A power module's 38 x 38 x 20 mm fan needs a mount that also stops air from flowing back round it. Positions are x from the case front, y from its right side, z from its underside: the fan's rear face is at x 46, centred on y 20.8, z 20, with a 36 mm bore and M3 x 22 screws from the front at y 5.8, z 35 and y 35.8, z 5. The case is open inside from y 0.8 to 49.7 and z 0.8 to 39.2, less 0.8 mm lips above z 34.6, which the cover brings down inside both walls after the unit is in; it offers countersunk M3 holes in the floor (x 41, y 44.3) and roof (x 55.3, y 46.4), a 6.4 x 1.2 mm floor slot at x 46.4, y 12, and rivet ends on the left wall that reach in to y 48.5. Two bundles of finished leads pass at y 44.6, z 15 and 30, in slit grommets for 6 mm holes; the unit is lowered in from above, 20,000 times a year.

One upright sheet can be both mount and baffle, so I fill the case's section with 0.8 mm galvanised steel, stamped in a progressive die. Its outline steps in by 0.9 mm each side above z 34.4 to pass the lips, and the roof tab ends at y 48.7, which gives the lips 0.2 mm each side. A step of 0.7 mm would leave them nothing: the sheet would be 47.3 mm wide there, exactly the space between the lips, and a tab that ended with it at y 48.9 would also be in line with one.

A 35 mm hole faces the fan. Two diagonal screws hold the fan, and their collars are drawn rearward, away from its frame. Like those in the foot and the roof tab, they give 1.8 mm of M3 thread where the bare sheet would give 0.8.

The foot bends forward and the roof tab rearward, both in the strip beside the fan. The foot ends at y 48.1, so it passes the rivet ends on the way down. At the other side a 6 mm tab drops into the floor slot and locates that corner without a screw.

The two 6 mm grommet holes open to the edge through 4 mm throats. Leads with their ends already fitted slip in sideways, and the fan comes out the same way.

The part in OpenSCAD (millimetres):

```openscad
// Fan bracket.

$fn = 96;

W = 50.5;
H = 40;
T = 0.8;
R = 0.8;
BEND = R + T;
GAP = 0.1;  // between a panel and the walls beside it
LIP_GAP = 0.2;  // between the bracket and the cover's lips, which lie inside the walls
SHORT_LIP_Z = 34.6;
M3 = 3;
COLLAR_H = 1;
TOP_SCREW = [55.3, 46.4];
FOOT_SCREW = [41, 44.3];
FAN_S = 38;
FAN_PITCH = 30;
BRACKET_X = 46;
BRACKET_BORE = 35;
FAN_Y = 20.8;
FAN_Z = H / 2;
FAN_SCREWS = [for (s = [-1, 1]) [FAN_Y + s * FAN_PITCH / 2, FAN_Z - s * FAN_PITCH / 2]];
TAB_Y = 12;
TAB_W = 6;
GROMMET_HOLE = 6;
GROMMET_THROAT = 4;
GROMMET_Y = 44.6;
GROMMET_ZS = [15, 30];

low = T + BEND;
high = H - T - BEND;
inner = 2 * T + LIP_GAP;
sheet = [BRACKET_X, BRACKET_X + T];
eps = 0.01;
through = [sheet[0] - eps, sheet[1] + eps];

function about(middle, width) = [middle - width / 2, middle + width / 2];

function arc(centre, r, from, to, steps = 24) = [
    for (i = [0 : steps])
        let (a = from + (to - from) * i / steps)
            centre + r * [cos(a), sin(a)]
];

module block(xs, ys, zs) {
    translate([xs[0], ys[0], zs[0]])
        cube([xs[1] - xs[0], ys[1] - ys[0], zs[1] - zs[0]]);
}

module panel() {
    block(sheet, [T + GAP, W - T - GAP], [low, SHORT_LIP_Z - 0.2]);
    block(sheet, [inner, W - inner], [low, high]);
    block(sheet, [inner, FAN_Y + FAN_S / 2], [T, H - T - 0.2]);
    block(sheet, about(TAB_Y, TAB_W), [GAP, T]);  // stands in the floor's slot
}

// foot to the front, roof tab to the rear
module flanges() {
    foot_bend = [BRACKET_X - R, low];
    top_bend = [BRACKET_X + BEND, high];
    translate([0, W - inner, 0])
        rotate([90, 0, 0])
            linear_extrude(W - inner - (FAN_Y + FAN_S / 2 + 1))
                polygon(concat(
                    [[FOOT_SCREW.x - 3.5, T]],
                    arc(foot_bend, BEND, -90, 0),
                    arc(top_bend, R, 180, 90),
                    [[TOP_SCREW.x + 3.2, H - 2 * T], [TOP_SCREW.x + 3.2, H - T]],
                    arc(top_bend, BEND, 90, 180),
                    arc(foot_bend, R, 0, -90),
                    [[FOOT_SCREW.x - 3.5, 2 * T]]
                ));
}

// z runs from the sheet's face into the collar
module at_seats() {
    translate([TOP_SCREW.x, TOP_SCREW.y, H - T])
        mirror([0, 0, 1])
            children();
    translate([FOOT_SCREW.x, FOOT_SCREW.y, T])
        children();
    for (p = FAN_SCREWS)
        translate([BRACKET_X, p[0], p[1]])
            rotate([0, 90, 0])
                children();
}

module panel_hole(y, z, d) {
    translate([through[0], y, z])
        rotate([0, 90, 0])
            cylinder(d = d, h = through[1] - through[0]);
}

difference() {
    union() {
        panel();
        flanges();
        // Drawn and tapped M3 collars in the sheet
        at_seats()
            translate([0, 0, T / 2])
                cylinder(d = M3 + T, h = T / 2 + COLLAR_H);
    }

    // the foot passes the rivet ends on the left wall
    block([0, through[1]], [W - 3 * T, W], [0, low]);

    panel_hole(FAN_Y, FAN_Z, BRACKET_BORE, $fn = 192);
    for (z = GROMMET_ZS) {
        panel_hole(GROMMET_Y, z, GROMMET_HOLE);
        // open to the edge, so that finished leads slip in from the side
        block(through, [GROMMET_Y, W], about(z, GROMMET_THROAT));
    }

    at_seats()
        translate([0, 0, -eps])
            cylinder(d = M3, h = T + COLLAR_H + 2 * eps);
}
```
